Front door of a vacuum chamber, opened by hand. Positions are x right and z up from the opening's centre; depths run outward from the seal plane.

- Chamber flange: 540 mm wide, opening 430 x 465.
- Seal: 7 mm FKM cord on a 476 x 511 path, corner radius 25. It must stay in the open door. Atmosphere presses with 25 kN.
- Central window: quartz 120 x 12, 100 clear, O-ring 106 x 4, clamp ring on eight M5 (circle 140).
- Shutter spindle at z = 110: 9.94 mm, two O-rings 7 x 2, two bushes 12.04 x 6. A 4 mm stop pin sits 11 below.
- Hinge: six M6, 50 apart, x = -255, centred on z = 24.5.
- Two clamps on the right edge, z = ±158: two M5 each, 28 apart, depth 20.
- Outer skin on 24 M3 screws round a rectangle, x = -230 to 260 in steps of 98 and z = -276.5 to 276.5 in steps of 79; handle bar 144 x 16 x 4 behind it at x = 244. Inner liner: four M4, 380 x 415.
- Our mill takes 500 mm. 20 a year.

One flat plate must hold 25 kN of air, carry a seal and window, and still swing by hand.

- **Material:** 6061-T6 plate, 540 x 575 x 30 mm, weighs about 24 kg; steel of that size would weigh 70. It is too large for our mill, so an outside portal machine cuts it.
- **Thickness:** the plate bows about 0.049 x 0.101 x 476⁴/(69 000 x 30³) = 0.14 mm. Apart from the threaded holes, the thinnest metal is 16 mm, under the window's seal groove. If the whole plate were that thin, the edge of the hole would see 2 x 0.32 x 0.101 x 476²/16² = 57 MPa, far below yield.
- **Seal groove:** a dovetail 5.4 mm deep squeezes the cord by 23%. Its mouth is 5.8 mm wide, so the 7 mm cord can't drop out. A 12.5 mm hole lets the cutter in, and later a pick.
- **Spindle:** a 10.2 mm bore for the O-rings, with a bush seat at each face.
- **Threads:** all blind, so none opens a path through the plate. A pocket 8 mm deep takes the handle bar.

The part in build123d (millimetres):

```python
"""Door. From the opening's centre x runs right and y up (the brief's z); z runs outward from the seal plane (the brief's depth)."""

from functools import cache
from math import cos, radians, sin, tan
from build123d import *

CX = 306
ROOF_TOP = 1290
DOOR_W = 540
DOOR_H = 575
DOOR_T = 30
DOOR_Z = ROOF_TOP - DOOR_H / 2
SEAL_W = 476
SEAL_H = 511
SEAL_R = 25
SEAL_DEPTH = 5.4
SEAL_ROOT = 12
SEAL_ENTRY = 12.5
SKIN_SCREWS = [(-230 + 98 * i, 79 * (j - 3.5)) for i in range(6) for j in range(8) if i in (0, 5) or j in (0, 7)]
LINER_W = 410
LINER_H = 445
WINDOW_BORE = 100
GLASS_D = 120
WINDOW_CIRCLE = 140
WINDOW_SEAT = 19
WINDOW_KNOB_UP = 110
STOP_R = 11
HANDLE_X = 244
HANDLE_SPAN = 128
HINGE_X = 20
HINGE_Z = 1027
LEAF_SCREW_X = 31
LEAF_SCREWS = [50 * (k - 2.5) for k in range(6)]
CLAMP_UP = 158
CLAMP_SCREWS = 28
HANDLE_POCKET = (20, HANDLE_SPAN + 20, 8)
SEAL_BORE = 10.2
SPINDLE_BUSH = 12
SPINDLE_BUSH_L = 6
COARSE = {3: 0.5, 4: 0.7, 5: 0.8, 6: 1, 8: 1.25, 10: 1.5, 12: 1.75}
TAP_DRILL = {3: 2.5, 4: 3.3, 5: 4.2, 6: 5, 8: 6.8, 10: 8.5, 12: 10.2}
DRILL_POINT, DOWEL_GRIP = tan(radians(20)) / 2, 0.02  # height of a 140 degree point per mm of drill; dowel holes are reamed so much under size
UP = (0, 0, 1)
DOWN = (0, 0, -1)
RIGHT = (1, 0, 0)
CUT = Mode.SUBTRACT


def polar(r, angle):
    return r * cos(radians(angle)), r * sin(radians(angle))


def circle_of(d, n, start=0):
    return [polar(d / 2, start + 360 * k / n) for k in range(n)]


def corners(w, h, centre=(0, 0)):
    """Four points of a rectangle, or two if one side is nil."""
    return sorted({(centre[0] + i * w / 2, centre[1] + j * h / 2) for i in (-1, 1) for j in (-1, 1)})


def facing(origin, way):
    """A plane whose z is `way`; on an upright face its y points up."""
    across = Vector(UP).cross(Vector(way))
    return Plane(origin, x_dir=across if across.length > 1e-6 else RIGHT, z_dir=way)


def level(z):
    return Plane.XY.offset(z)


def slab(w, h, z, r=0, at=((0, 0),), on=Plane.XY, mode=Mode.ADD):
    """Rectangles with corner radius r, from z[0] to z[1] over a plane."""
    with BuildSketch(on.offset(z[0])) as outline, Locations(*at):
        RectangleRounded(w, h, r) if r else Rectangle(w, h)
    extrude(outline.sketch, z[1] - z[0], dir=on.z_dir, mode=mode)


def boss(d, z, at=((0, 0),), on=Plane.XY, mode=Mode.ADD):
    with BuildSketch(on.offset(z[0])) as outline, Locations(*at):
        Circle(d / 2)
    extrude(outline.sketch, z[1] - z[0], dir=on.z_dir, mode=mode)


def drill(d, z, at=((0, 0),), on=Plane.XY):
    boss(d, z, at, on, CUT)


def turned(profile, on=Plane.XY, mode=Mode.ADD, arc=360):
    """A profile of (diameter, z) revolved about the plane's z; a third figure chamfers that corner."""
    points, outline = [Vector(d / 2, z) for d, z, *_ in profile], []
    for before, corner, after, (_, _, *bevel) in zip(points[-1:] + points, points, points[1:] + points, profile):
        outline += [corner + (other - corner).normalized() * bevel[0] for other in (before, after)] if bevel else [corner]
    with BuildSketch(Plane(on.origin, x_dir=on.x_dir, z_dir=-on.y_dir)) as half:
        Polygon(*outline, align=None)
    revolve(half.sketch, Axis(on.origin, on.z_dir), arc, mode=mode)


@cache
def blind_hole(d, depth, core, end):
    with BuildPart() as room:
        turned([(0, 0), (d, 0), (d, -depth), (core, -depth), (core, -end), (0, -end - DRILL_POINT * core)])
    return room.part


def tap(d, depth, at=((0, 0),), on=Plane.XY):
    """Blind threads in a face that looks along the plane's z; the core hole goes two pitches deeper."""
    with Locations(on), Locations(*at):
        add(blind_hole(d, depth, TAP_DRILL[d], depth + 2 * COARSE[d]), mode=CUT)


def tap_under(d, depth, at=((0, 0),), z=0):
    tap(d, depth, [(x, -y) for x, y in at], facing((0, 0, z), DOWN))


def ream(d, depth, at=((0, 0),), on=Plane.XY):
    with Locations(on), Locations(*at):
        add(blind_hole(d, depth, round(d - 0.2, 1), depth + 1), mode=CUT)


def face_groove(bore, cord, z, way=-1):
    """Groove for an O-ring on a flat face: 25% squeeze."""
    turned([(bore, z), (bore + 2.7 * cord, z), (bore + 2.7 * cord, z + way * 0.75 * cord), (bore, z + way * 0.75 * cord)], mode=CUT)


LINER_SCREWS = corners(LINER_W - 30, LINER_H - 30)
WINDOW_SCREWS, WINDOW_SPINDLE, WINDOW_STOP = circle_of(WINDOW_CIRCLE, 8), [(0, WINDOW_KNOB_UP)], [(0, WINDOW_KNOB_UP - STOP_R)]
DOOR_BUSHES = (0, DOOR_T - SPINDLE_BUSH_L)
DOOR_LEAF_SCREWS = [(HINGE_X + LEAF_SCREW_X - CX, HINGE_Z - DOOR_Z + z) for z in LEAF_SCREWS]
FORK_THREADS, WINDOW_SEAL = [p for y in (-CLAMP_UP, CLAMP_UP) for p in corners(CLAMP_SCREWS, 0, (y, 20))], (106, 4)


def seal_path(z):
    with BuildSketch(level(z)) as outline:
        RectangleRounded(SEAL_W, SEAL_H, SEAL_R)
    return outline.sketch.wire()


root = SEAL_ROOT / 2
mouth, front = root - SEAL_DEPTH / tan(radians(60)), level(DOOR_T)
with BuildPart() as door:
    slab(DOOR_W, DOOR_H, (0, DOOR_T), 3)
    with BuildSketch(Plane.XZ), Locations((SEAL_W / 2, 0)):
        Polygon((-mouth, -1), (mouth, -1), (mouth, 0), (root, SEAL_DEPTH), (-root, SEAL_DEPTH), (-mouth, 0), align=None)
    sweep(path=seal_path(0), mode=CUT)  # dovetail groove
    drill(SEAL_ENTRY, (0, SEAL_DEPTH), [(0, -SEAL_H / 2)])  # lets the cutter in, and a pick under the seal
    drill(WINDOW_BORE, (0, DOOR_T))
    drill(GLASS_D + 1, (WINDOW_SEAT, DOOR_T))
    face_groove(*WINDOW_SEAL, WINDOW_SEAT)
    tap(5, 10, WINDOW_SCREWS, front)
    tap(3, 7.5, SKIN_SCREWS, front)
    tap(6, 16, DOOR_LEAF_SCREWS, front)
    slab(*HANDLE_POCKET[:2], (DOOR_T - HANDLE_POCKET[2], DOOR_T), 8, [(HANDLE_X, 0)], mode=CUT)
    drill(SEAL_BORE, (0, DOOR_T), WINDOW_SPINDLE)
    for z in DOOR_BUSHES:
        drill(SPINDLE_BUSH, (z, z + SPINDLE_BUSH_L), WINDOW_SPINDLE)
    ream(4 - DOWEL_GRIP, 6, WINDOW_STOP, front)
    tap_under(4, 9, LINER_SCREWS)
    tap(5, 12, FORK_THREADS, Plane.YZ.offset(DOOR_W / 2))

result = door.part
```
